At the end of a floor jack's lifting arm, this part bears the saddle and keeps it level. Take the arm's 22 mm pin as datum. The arm is 119 mm wide, its top lies 19 mm above the pin and its nose reaches 22 mm ahead; it swings from 11 degrees below horizontal to 53 above. A second 22 mm pin, 61 mm ahead and 34 mm below, joins two guide links whose inner faces are 140 mm apart. The links hold the part level. On top, 38 mm above the datum, lies an 8 mm stiffening plate, 104 mm across the jack and 78 along it, welded on together with a 44 mm bush centred over the arm's pin. The saddle puts 26.7 kN on them. The jack works on wet, dirty floors; 4,000 are made a year.

The part has to straddle the arm and present a flat top, so I fold a channel from 6 mm S355MC, the cold-forming grade, which takes an inside radius of one thickness. It is 133 mm wide outside and 121 inside, which leaves 1 mm beside each arm cheek and room for thin spacers inside the guide links.

The underside of the top is 32 mm above the pin. The arm's nose corner swings on a radius of 29 mm, so it clears by 3. The bends have a 6 mm inside radius, which leaves 109 mm of flat for the 104 mm plate. A 44.3 mm hole takes the bush. Plate and bush carry the bending across the top, which 6 mm alone could not.

Each leg bears half the load on its pin: 13,350 / (22 x 6) = 101 MPa. The legs reach forward and down to the guide pin and end in an 18 mm radius round it, with the unused rear corner cut away. The blank is laser-cut with its pin holes, which lie clear of the bends, and folded on a press brake.

The model, in OpenSCAD:

```openscad
// Carrier.

$fn = 96;

SHAFT = [422, 136];
GUIDE = [361, 102];
PIN_D = 22;
LINK_END = 18;
CARRIER_T = 6;
CARRIER_R = 6;
CARRIER_W = 133;
CARRIER_L = 80;
CARRIER_TOP = 38;
BUSH_D = 44;
TOE = GUIDE - SHAFT;  // the parallelogram's short side

eps = 0.01;

// A rectangle standing on the x axis, with its two top corners rounded.
module rounded_top(width, height, radius) {
    hull() {
        translate([-width / 2, 0])
            square([width, height - radius]);
        for (side = [-1, 1])
            translate([side * (width / 2 - radius), height - radius])
                circle(r = radius);
    }
}

// A bent U along x, open downward.
module make_channel(width, top, depth, thickness, radius, start, end) {
    translate([start, 0, top - depth])
        rotate([90, 0, 90])
            linear_extrude(height = end - start)
                difference() {
                    rounded_top(width, depth, radius + thickness);
                    translate([0, -eps])
                        rounded_top(width - 2 * thickness, depth - thickness + eps, radius);
                }
}

module carrier_leg() {
    half = CARRIER_L / 2;
    toe_arc = [
        for (angle = [125 : 2.5 : 270])
            TOE + LINK_END * [cos(angle), sin(angle)]
    ];
    rotate([90, 0, 0])
        linear_extrude(height = 2 * CARRIER_W, center = true)
            difference() {
                polygon(concat(
                    [
                        [-10, TOE[1] - LINK_END], [half, -3], [half, CARRIER_TOP + eps],
                        [-half, CARRIER_TOP + eps], [-half, 3],
                    ],
                    toe_arc
                ));
                for (pin = [[0, 0], TOE])
                    translate(pin)
                        circle(d = PIN_D);
            }
}

module bush_bore() {
    translate([0, 0, 20])
        cylinder(d = BUSH_D + 0.3, h = CARRIER_TOP - 20 + eps);
}

difference() {
    intersection() {
        make_channel(CARRIER_W, CARRIER_TOP, 110, CARRIER_T, CARRIER_R, -100, 100);
        carrier_leg();
    }
    bush_bore();
}
```
